Three extruded pieces end at the same height on the lifting head of a dispensing robot, and one lid closes and joins them. Datum: middle of the housing's back face; forward and right are positive, in mm.

- Housing: 100 wide, 40 deep; M4 threads at ±44, 5 forward, and ±46, 36 forward.
- Front cover: 80 wide, its face crowned by 5 and reaching 63 forward; M3 threads at ±30, 57 forward.
- Motor cover: 100 wide, reaching 60 back; M3 threads at ±45, 6 and 55 back.
- On top, a cable chain's bracket is held by two M4 screws at ±20, 42 back.
- Underneath, an M4 buffer post hangs at 32 right, 31 forward. The slide can press it upward with 126 N.
- Dust and glue drips.
- 300 a year.

The lid takes a buffer's push from below and a chain bracket from above, so it needs real threads. I mill it from 6061 plate, 6 mm thick. That gives the M4 threads one and a half diameters of length, so no nuts are needed inside the closed head.

Its outline follows the pieces below: 100 mm wide over motor cover and housing, then a tongue 82 wide over the front cover, ending in the same crown at 63 forward. The tongue stands 1 mm proud of the cover on each side, which hides small errors between the extrusions.

Four 4.5 mm holes take the housing's screws and six 3.4 mm holes those of the two covers. Their play lets the covers settle, while the housing's M4 screw nearest the buffer could take the whole 126 N alone, at 14 MPa. The piece is anodised.

CAD program (OpenSCAD, mm):

```openscad
// Top cap. Origin: middle of the housing's back face, on the cap's underside; x points right and z up, but y points back, so forward is negative here.

$fn = 96;

BED = 10;
SEAT_DEEP = 1;
BED_BACK = SEAT_DEEP - BED;
STOP_AT = [-20, 22];
HOUSING_W = 100;
HOUSING_D = 40;
HOUSING_LIP = 8;
HOUSING_Y = 206;
CAP_T = 6;
Z_OFF = 12;  // the Z belt runs to the right of the housing's middle
Z_COVER_W = 80;
Z_COVER_D = 63;
Z_CROWN = 5;
HOOD_D = 60;
BRACKET_FRONT = 236;
CLEARANCE_3 = 3.4;
CLEARANCE_4 = 4.5;
TAPPED_4 = 4;
eps = 0.01;

function both(value) = [-value, value];
function grid(xs, ys) = [for (x = xs, y = ys) [x, y]];

housing_ports = concat(grid(both(44), [-5]), grid(both(46), [HOUSING_LIP / 2 - HOUSING_D]));
cover_ports = grid(both(30), [6 - Z_COVER_D]);
hood_ports = grid(both(45), [6, HOOD_D - 5]);
bracket_spots = grid(both(20), [BRACKET_FRONT + 12 - HOUSING_Y]);
z_stop_high = [Z_OFF - STOP_AT[0], BED_BACK - STOP_AT[1]];

rear = HOOD_D;
edge = HOUSING_W / 2;
tongue = Z_COVER_W / 2 + 1;

module outline() {
    offset(r = 1.5) offset(delta = -1.5)
        offset(r = -4.5) offset(delta = 4.5)
            polygon([
                [edge, rear], [-edge, rear],
                [-edge, -HOUSING_D], [-tongue, -HOUSING_D],
                [-tongue, -Z_COVER_D - 1], [tongue, -Z_COVER_D - 1],
                [tongue, -HOUSING_D], [edge, -HOUSING_D]
            ]);
}

// The Z cover's crowned face.
module crown() {
    radius = (pow(Z_COVER_W, 2) / 4 + pow(Z_CROWN, 2)) / (2 * Z_CROWN);
    translate([0, radius - Z_COVER_D])
        circle(radius, $fn = 720);
}

module drill(d, spots) {
    for (spot = spots)
        translate([spot[0], spot[1], -eps])
            cylinder(d = d, h = CAP_T + 2 * eps);
}

difference() {
    linear_extrude(CAP_T)
        intersection() {
            outline();
            crown();
        }
    drill(CLEARANCE_4, housing_ports);
    drill(CLEARANCE_3, concat(cover_ports, hood_ports));
    drill(TAPPED_4, concat(bracket_spots, [z_stop_high]));
}
```
